Please design the carrier for a ring magnet that tells a fixed Hall switch when a screwdriver's spindle has been pushed in.

The datum is the axis of a 1.5 mm spring pin, 16 mm long, which crosses the spindle and moves this piece. The magnet is 22 mm outside, 15 inside and 2 thick, ground to ±0.1 mm; its middle plane must lie 2.4 mm ahead of the pin. The piece slides 2 mm backward along a steel hub of 12 mm diameter and turns with it at 1,000 rpm.

At rest there is a fixed face 3.8 mm ahead of the pin and a gear carrier 3.7 mm behind it. The bore around everything is 25.6 mm. The fixed face is steel and pulls the magnet forward with about 2 N; the only other loads are the magnet's own 2 g and light friction. It must not disturb the magnet's field. We build 1,000 a year.

Steel would draw the field away from the switch, so this is aluminium 6061, turned from bar. The loads are tiny; room along the axis decides the shape.

It is 4.8 mm long: 3.4 mm ahead of the pin and 1.4 behind. Pushed back by 2 mm, it still clears the gear carrier by 0.3 mm.

The front 2 mm is a seat of 14.8 mm for the magnet, with 0.1 mm all round for the magnet's tolerance and the epoxy. The shoulder behind it sets the magnet's place along the axis. The steel face ahead pulls the magnet off this shoulder, and the epoxy holds it: 2 N on the 78 mm² where they meet is only 0.03 N/mm².

That shoulder belongs to an 18 mm collar, 2.8 mm wide, with the pin hole in its middle and 0.65 mm of metal on each side. The 16 mm pin ends 1 mm below the surface at both ends. The bore is 12.3 mm, so the piece slides on the hub with 0.15 mm all round.

The model, in CadQuery:

```python
"""Magnet slider.

z = 0 is its front face and z runs backward; the spring pin's axis, the datum, lies along x at z = 3.4.
X_SLIDER and X_CROSS_PIN are measured from the screwdriver's tip; only their difference counts here.
"""

import cadquery as cq

LEAD = 0.3  # lead-in chamfers
X_SLIDER, SLIDER_L, SLIDER_D, HUB_D, SLIDER_PLAY = 63.9, 4.8, 18, 12, 0.3
START_MAGNET_BORE = 15
START_MAGNET_T = 2
MAGNET_PLAY = 0.2
SPRING_PIN_D = 1.5
X_CROSS_PIN = X_SLIDER + (START_MAGNET_T + SLIDER_L) / 2


def bore(d, length, lead=LEAD):
    """Profile of a through hole with both mouths chamfered."""
    return [(d + 2 * lead, 0), (d, lead), (d, length - lead), (d + 2 * lead, length)]


def half_section(outside, inside):
    """Half section of a round piece about z, from its outside and inside profiles."""
    return cq.Workplane("XZ").polyline([(d / 2, z) for d, z in outside + inside[::-1]]).close()


MAGNET_SEAT_D = START_MAGNET_BORE - MAGNET_PLAY
MAGNET_SLIDER = [
    (MAGNET_SEAT_D - 2 * LEAD, 0), (MAGNET_SEAT_D, LEAD), (MAGNET_SEAT_D, START_MAGNET_T), (SLIDER_D, START_MAGNET_T), (SLIDER_D, SLIDER_L - LEAD),
    (SLIDER_D - 2 * LEAD, SLIDER_L)], bore(HUB_D + SLIDER_PLAY, SLIDER_L)

spring_pin_hole = (
    cq.Workplane("YZ", origin=(0, 0, X_CROSS_PIN - X_SLIDER))
    .circle(SPRING_PIN_D / 2)
    .extrude(SLIDER_D, both=True)
)

slider = half_section(*MAGNET_SLIDER).revolve(360, (0, 0, 0), (0, 1, 0)).cut(spring_pin_hole)

result = slider
```
